- Wheel of a reduction stage in a microscope's fine focus, slowing 3.67 to 1.
- Sits on a steel spigot, 4.53 mm across and 3.45 mm long, against a shoulder 6 mm across. The shoulder is the datum. It must turn with the spigot.
- Driven by a pinion, steel in two places and brass in the third: 18 teeth, module 0.3, 20 degrees, axis 12.6 mm away, toothed from 0.2 mm below the shoulder to 3.8 mm above it.
- Another wheel sweeps across 3.8 mm above the shoulder.
- Worst tooth force 36 N, when the drive is forced; otherwise a few newtons, at hand speed, greased.
- 6,000 a year.

Eighteen teeth times 3.67 gives 66, which also fits the 12.6 mm between the axes. The wheel is 20.4 mm over its tips.

Thickness is the free choice. At 2.5 mm the tooth root sees 36 / (2.5 x 0.3 x 0.42) = 114 MPa, which C360 brass carries. The top face then stays 1.3 mm below the wheel that sweeps past. Brass turns quickly and runs well in grease at hand speed.

The shape is a plain disc, so the hob passes straight through and the blank needs no hub or relief. The 4.5 mm bore is pressed on the 4.53 mm spigot up to the shoulder, which holds the wheel square. A set screw would find little room in 2.5 mm of thickness.

The model, in CadQuery:

```python
"""Large gear."""

from math import acos, cos, pi, radians, sin, tan
import cadquery as cq

FINE_M = 0.3
LARGE = 66
STUB_D = 4.5
GEAR_T = 2.5


def flank(m, teeth, backlash):
    """(radius, half the tooth's angle) from root to tip, 20 degrees pressure angle."""
    r, involute = m * teeth / 2, lambda a: tan(a) - a
    base = r * cos(radians(20))
    half = (pi * m - 2 * backlash) / (4 * r) + involute(radians(20))
    return [(q, half - involute(acos(min(1, base / q)))) for q in (r - 1.25 * m, r - 0.8 * m, r - 0.4 * m, r, r + m / 2, r + m)]


def toothed(m, teeth, height, backlash=0.1):
    """Hobbed teeth, one of them on +x."""
    side = flank(m, teeth, m * backlash)
    tooth = [(q, -a) for q, a in side] + side[::-1]
    points = [(q * cos(a + 2 * pi * k / teeth), q * sin(a + 2 * pi * k / teeth)) for k in range(teeth) for q, a in tooth]
    return cq.Workplane("XY").polyline(points).close().extrude(height)


hole = STUB_D
height = GEAR_T
edge = 0.15
spare = 0.5  # the bevelled envelope stands clear of the tooth tips

envelope = (
    cq.Workplane("XY")
    .circle(FINE_M * (LARGE + 2) / 2 + spare)
    .extrude(height)
    .edges("%CIRCLE")
    .chamfer(edge + spare)
)

gear = (
    toothed(FINE_M, LARGE, height)
    .cut(cq.Workplane("XY").circle(hole / 2).extrude(height))
    .edges("%CIRCLE")
    .chamfer(edge)
    .intersect(envelope)
)

result = gear
```
